- Carries a robot's left drive motor, gears and wheel bearing, and swings with them as the wheel's suspension.
- Datum: wheel axis; z = 0 on the motor's mounting face, +z toward the gears, y up.
- Motor at (-55.0, 17.9): boss 6.4, two M3 holes 17 apart on a line at 72°.
- Bronze bush 13 x 6 at the origin. Gears of tip radius 18.2 there, and 14.5 at (-21.3, 6.9) and (-38.1, 12.4), the last two on 2 mm pins.
- The wheel, 70 mm across, turns on the motor's side of the arm, from z -1 to -19.
- A cover closes the gears at z 12, held by three 2.2 mm screws at (-14.4, 27.4), (-27.6, -13.8) and (23.5, 0).
- Fixed 4 mm pivot pin at (-66, -1); the wall that holds its inner end has its face at z -37. The cover turns on the pin too, in a 4.2 mm bore at z 19.6.
- A hooked spring pulls 14 N along +x at (-50, 37.5, 10.5).
- Swings down 22°, then must stop on a wall at x -72.
- Hair and dust around it; 100,000 a year.

Making the gear case itself the arm saves a bracket and keeps motor, pins and bush in one moulding. ABS is stiff and shrinks little, which holds the gear centres. The floor is 2 mm; the walls are about 1.65 mm at the rim, follow the gears with about 0.5 mm to spare, and have 1.2° of draft.

The bush presses into a 12.92 mm seat, against a ledge. The pivot boss runs back to z -36.6, 0.4 mm from the wall. Its bore is 4.2 mm there and widens toward the cover, so the pin bears at the far end. The cover's bore bears at the other, 56 mm away, and the two together resist tilting.

The spring works 38.5 mm above the pivot: 14 x 38.5 / 66 = 8 N down at the wheel with the arm up. The lever's tip is thinned to 3 mm round a 2.6 mm hole, so the hook can pass round it. A toe 9 mm below the pivot is still 0.13 mm from the wall at 22°; it meets it at about 23°, with the wheel 1 mm lower. That misses the 22° asked for: the toe's radius must grow from 2.5 to 2.63 mm, as 9 x sin 22° + 2.63 = 6 mm, the wall's distance from the pivot.

The model, in FreeCAD:

```python
"""Left arm."""

import math
import FreeCAD as App
import Part
from FreeCAD import Vector

WALL = 2.0
DRAFT = 0.6
SHELL_DRAFT = 0.5
FULL_DRAFT = 1.2
PLAY = 0.2
PRESS = 0.04
LEAD_IN = 0.4
SMALL = 2.2  # thread-forming screws
BOSS = {SMALL: 5.2}
PILOT = {SMALL: 1.75}
FINE = 0.6
COARSE = 0.8
PINION = 12
GEAR, OUTPUT_GEAR = 47, 44
PIN_D = 2
JOURNAL_D = 10
BUSH_D = 13
BUSH_Z = (0.5, 6.5)
CASE_WALL = 1.9
FIRST_Z = 2.5
SECOND_Z = 6.7
LONG_BOX = dict(split=12, pins_at=(1.9, 0.8))
FINE_SPAN = FINE * (PINION + GEAR) / 2
MOTOR = (6.4, 17, 3)  # bearing boss, pitch of the two holes, their thread
BOX_Y = 122
ARM_ANGLE = 162
ARM_PIVOT = (-66, -1)
PIVOT_D = 4
ARM_TOE = (-66, -10)
ARM_EYE = (-50, 37.5)
WHEEL_EARS = [(-14.4, 27.4), (-27.6, -13.8), (23.5, 0)]


def polar(r, angle, at=(0, 0)):
    return at[0] + r * math.cos(math.radians(angle)), at[1] + r * math.sin(math.radians(angle))


def rect(x0, x1, y0, y1, z):
    return Part.makePolygon([Vector(x0, y0, z), Vector(x1, y0, z), Vector(x1, y1, z), Vector(x0, y1, z), Vector(x0, y0, z)])


def disc(d, at=(0, 0)):
    return [(*at, d / 2)]


def discs(d, points):
    return [disc(d, at) for at in points]


def around(circles, z):
    """The outline that a band takes round circles (x, y, r)."""
    furthest = lambda a: max(circles, key=lambda c: c[0] * math.cos(a) + c[1] * math.sin(a) + c[2])
    touched = [furthest(math.radians(k + 0.3)) for k in range(360)]
    chain = [c for k, c in enumerate(touched) if c != touched[k - 1]]
    pairs = list(zip(chain, chain[1:] + chain[:1]))
    normals = [math.degrees(math.atan2(b[1] - a[1], b[0] - a[0]) - math.acos((a[2] - b[2]) / math.dist(a[:2], b[:2]))) for a, b in pairs]
    edges = []
    for k, (a, b) in enumerate(pairs):
        start, end = normals[k - 1], normals[k]
        edges.append(Part.makeCircle(a[2], Vector(a[0], a[1], z), Vector(0, 0, 1), start, start + (end - start) % 360))
        edges.append(Part.makeLine(Vector(*polar(a[2], end, a), z), Vector(*polar(b[2], end, b), z)))
    return Part.Wire(edges)


def slot(a, b, width):
    return [(*a, width / 2), (*b, width / 2)]


def prism(circles, start, end, draft=DRAFT):
    """The outline round the circles drawn along z from start to end, narrowing by the draft on its way."""
    height = abs(end - start)
    shrink = height * math.tan(math.radians(draft))
    if len(circles) == 1:
        x, y, r = circles[0]
        base, axis = Vector(x, y, start), Vector(0, 0, end - start)
        if draft:
            return Part.makeCone(r, r - shrink, height, base, axis)
        return Part.makeCylinder(r, height, base, axis)
    narrowed = [(x, y, r - shrink) for x, y, r in circles]
    return Part.makeLoft([around(circles, start), around(narrowed, end)], True, True)


def pad(part, outlines, start, end, draft=DRAFT):
    """Extrudes outlines from their root, with draft."""
    return part.fuse([prism(o, start, end, draft) for o in outlines]).removeSplitter()


def pocket(part, outlines, mouth, bottom, draft=DRAFT):
    for o in outlines:
        part = part.cut(prism(o, mouth, bottom, draft))
    return part


def pierce(part, outlines, start, end):
    return pocket(part, outlines, start, end, 0)


def lead_ins(part, d, points, z, into):
    """Chamfers the mouths of holes; into: 1 if they run up from z, -1 if down."""
    for at in points:
        part = part.cut(Part.makeCone(d / 2 + LEAD_IN, d / 2 - 0.1, LEAD_IN + 0.1, Vector(*at, z), Vector(0, 0, into)))
    return part


def pilots(part, points, mouth, bottom, screw):
    part = pocket(part, discs(PILOT[screw], points), mouth, bottom, SHELL_DRAFT)
    return lead_ins(part, PILOT[screw], points, mouth, math.copysign(1, bottom - mouth))


def long_train(angle):
    """Axes of second gear, first gear and motor, in a line from the output."""
    second = polar(COARSE * (PINION + OUTPUT_GEAR) / 2, angle)
    first = polar(FINE_SPAN, angle, second)
    motor = polar(FINE_SPAN, angle, first)
    return [second, first, motor]


def motor_holes(train):
    """The motor's two screws stand square to the line of its mesh."""
    angle = math.degrees(math.atan2(train[2][1] - train[1][1], train[2][0] - train[1][0])) + 90
    return [polar(MOTOR[1] / 2, angle + a, train[2]) for a in (0, 180)]


TRAIN = long_train(ARM_ANGLE)
BOX_RADII = (18.8, 15.2, 15.2, 11.7)  # inside radius round each axis


def box_plan(more=0):
    return [(*at, r + more) for at, r in zip([(0, 0), *TRAIN], BOX_RADII)]


def ear_plans(ears, width):
    nearest = lambda at: min([(0, 0), *TRAIN], key=lambda a: math.dist(a, at))
    return [slot(at, nearest(at), width) for at in ears]


def gear_case(part):
    """The motor's half of a gearbox."""
    split, floor = LONG_BOX["split"], WALL
    part = pad(part, [box_plan(CASE_WALL), *ear_plans(WHEEL_EARS, BOSS[SMALL] + 0.4)], 0, split, FULL_DRAFT)
    part = pocket(part, [box_plan()], split, floor, FULL_DRAFT)
    part = pad(part, [disc(BUSH_D + 3.6)], floor, BUSH_Z[1], FULL_DRAFT)
    part = pierce(part, [disc(BUSH_D - 2 * PRESS)], BUSH_Z[0], 3)  # the bush is shut in between this ledge and the gear
    part = pierce(part, [disc(JOURNAL_D + 1)], 0, BUSH_Z[0])
    part = pocket(part, [disc(BUSH_D + 0.25)], BUSH_Z[1], 3, 2.3)  # leads the bush in
    for at, start, foot in zip(TRAIN, (SECOND_Z, FIRST_Z), LONG_BOX["pins_at"]):
        part = pad(part, [disc(5, at)], floor, start - PLAY, 2)
        part = pierce(part, [disc(PIN_D - 0.03, at)], foot, split)
    part = pierce(part, [disc(MOTOR[0] + 0.1, TRAIN[2]), *discs(MOTOR[2] + 0.3, motor_holes(TRAIN))], 0, floor)
    return pilots(part, WHEEL_EARS, split, 0.8, SMALL)


HOOD_INNER = 85


def eye_relief():
    """Thins the lever's tip, so that the spring's hook goes round it."""
    x, y = ARM_EYE
    top = LONG_BOX["split"] - 3
    shrink = top * math.tan(math.radians(DRAFT))
    return Part.makeLoft([
        rect(x - 6, x + 6, y - 4, y + 5, 0),
        rect(x - 6 + shrink, x + 6 - shrink, y - 4 + shrink, y + 5 - shrink, top)], True, True)


def make_left_arm():
    split, motor = LONG_BOX["split"], TRAIN[2]
    lug = [(*ARM_PIVOT, 4.5), (*ARM_TOE, 2.5)]
    stay = slot(ARM_PIVOT, motor, 3)
    lever = [(*ARM_EYE, 2.8), (ARM_EYE[0] - 1, ARM_EYE[1] - 11, 2.8)]
    part = prism([(*ARM_PIVOT, 4.2), (*motor, 11)], 0, WALL)
    part = pad(part, [lug, stay, lever], 0, split, FULL_DRAFT)
    part = gear_case(part)
    part = pad(part, [disc(9, ARM_PIVOT)], 0, HOOD_INNER + 0.4 - BOX_Y, SHELL_DRAFT)
    part = pocket(part, [disc(PIVOT_D + PLAY, ARM_PIVOT)], HOOD_INNER + 0.4 - BOX_Y, split, -SHELL_DRAFT)
    part = part.cut(eye_relief())
    part = pierce(part, [disc(2.6, ARM_EYE)], split, 0)
    return part.removeSplitter()


result = make_left_arm()
Part.show(result)
```
